A carriage on a linear rail must tell three fixed slot sensors where it is. This part rides on the carriage and breaks their beams; we need 500 a year.

It mounts on the carriage's flat front face, on two M3 threads 48 mm apart. Measure down from the line through them. The face ends 6 mm below the line. The sensors' slots are open from 40 mm down to their floor at 52 mm. Each slot is 5 mm wide, and its middle runs 1.5 mm in front of the carriage face.

At either end of travel the carriage's centre is still 5 mm short of the limit sensor's beam when the buffers touch. The buffers can then squeeze by 12 mm. The beam must break at least 3 mm before contact and stay broken until the carriage stops. Speed is up to 500 mm/s, in a room with splashes.

Sheet 3 mm thick, screwed flat to the face, lies exactly in the middle of the slot with 1 mm free on each side. So the part needs no bend, and laser cutting finishes it. In 304 stainless steel it needs no coating, only tumbled edges.

The leg's width comes from the end of travel. At 18 mm its edge leads the centre by 9, so the beam breaks 9 − 5 = 4 mm before the buffers touch. With the buffers squeezed by 12 mm, the centre is 7 mm past the beam, and 2 mm of leg still cover it.

The leg ends 50 mm below the screws: 10 mm deep in the slot and 2 mm above its floor. A 60 × 10 mm bar across the top carries the two 3.4 mm holes. Outer corners are rounded by 1.5 mm.

The part in OpenSCAD (millimetres):

```openscad
// Sensor flag.

$fn = 96;

clear = 3.4;  // M3 clearance hole
t = 3;
bar = [60, 10];
w = 18;
bottom = 68;
screws = 48;
z = 118;
corner_r = 1.5;

module rounded_rectangle(size, r) {
    offset(r = r)
        square([size[0] - 2 * r, size[1] - 2 * r], center = true);
}

module flag() {
    linear_extrude(height = t)
        difference() {
            union() {
                rounded_rectangle(bar, corner_r);
                translate([0, -(z - bottom) / 2])
                    rounded_rectangle([w, z - bottom], corner_r);
            }
            for (x = [-screws / 2, screws / 2])
                translate([x, 0])
                    circle(d = clear);
        }
}

flag();
```
